Please design what closes the rear half of a robot base's top, so that nobody sees or touches the electronics beneath.

Measured from the floor under the middle of the drive axle, with +y to the rear: the base's covers end at z 198. Their inside there is at x ±193 and y 211, with rear corners of R82. The front half is closed already, up to y 0. Four M3 standoffs end at z 195, at x ±172, y 16 and x ±125, y 188. A laser scanner sweeps from z 201 upward, and nothing may stand in its way.

A post rises through the plane, from x −46 to −20 and y −72 to 120, with R8 corners. It carries the robot's body, whose floor hangs at z 228 and stays on during service. Your part must still come out, toward the rear. It bears only its own weight and a wiping cloth. One per robot, 200 a year.

Between standoffs at 195 and a scanner from 201 there is room for a flat plate, so I have it routed from 3 mm black ABS sheet, countersinks included. A laser would melt the edges, give off hydrogen cyanide and leave the countersinks to be cut afterwards. Its top is then level with the covers, and it needs no paint. The M3 screws are countersunk, since cap heads would come up to the beam.

The outline stays 0.3 mm inside the covers: narrow enough to look closed, wide enough to lift out.

The post decides the rest. A closed hole round it would trap the plate under the body. So the cut-out is open toward the front edge, which lies at y 0.15, and it clears the post by 0.5 mm. With four screws out, the plate lifts over the covers' rim into the 30 mm gap and slides away to the rear.

CAD program (build123d, mm):

```python
"""Rear slot liner."""

from build123d import *

SIDES = (1, -1)
CLEAR = {3: 3.4, 4: 4.5, 5: 5.5, 6: 6.6}
WALL = 3  # all formed shells
COVER_HALF = 196
COVER_END = 214
COVER_TOP = 198
FRONT_R, REAR_R = 80, 85
LINER_T, LINER_GAP = 3, 0.3
LINER_POSTS = [(s * x, y) for x, y in ((172, -16), (95, -188), (172, 16), (125, 188)) for s in SIDES]
LIDAR_Y = -166
LIDAR_D = 42
RISER_X, RISER_W, RISER_STEP, RISER_Y0, RISER_Y1, RISER_R = -31.5, 23, 3, -72, 120, 8


def base_plan(grow):
    with BuildSketch() as plan:
        Rectangle(2 * (COVER_HALF + grow), 2 * (COVER_END + grow))
        fillet(plan.vertices().group_by(Axis.Y)[0], FRONT_R + grow)
        fillet(plan.vertices().group_by(Axis.Y)[-1], REAR_R + grow)
    return plan.sketch


LINER_THREADS = [(Pos(x, y, COVER_TOP), 6.8) for x, y in LINER_POSTS]


def riser_plan(step, grow=0):
    with BuildSketch() as plan:
        with Locations((RISER_X - step / 2, (RISER_Y0 + RISER_Y1) / 2)):
            RectangleRounded(RISER_W + step + 2 * grow, RISER_Y1 - RISER_Y0 + 2 * grow, RISER_R + grow)
    return plan.sketch


end = 1

with BuildPart() as liner:
    with BuildSketch(Plane.XY.offset(COVER_TOP - LINER_T)):
        add(base_plan(-WALL - LINER_GAP))
        add(riser_plan(RISER_STEP, 0.5), mode=Mode.SUBTRACT)
        with Locations((0, LIDAR_Y)):
            Circle(LIDAR_D / 2 + 1, mode=Mode.SUBTRACT)
    extrude(amount=LINER_T)
    with Locations(*[at for at, _ in LINER_THREADS]):  # for ISO 10642 M3
        CounterSinkHole(CLEAR[3] / 2, LINER_THREADS[0][1] / 2, counter_sink_angle=90)
    split(bisect_by=Plane((0, end * LINER_GAP / 2, 0), z_dir=(0, end, 0)))

result = liner.part
```
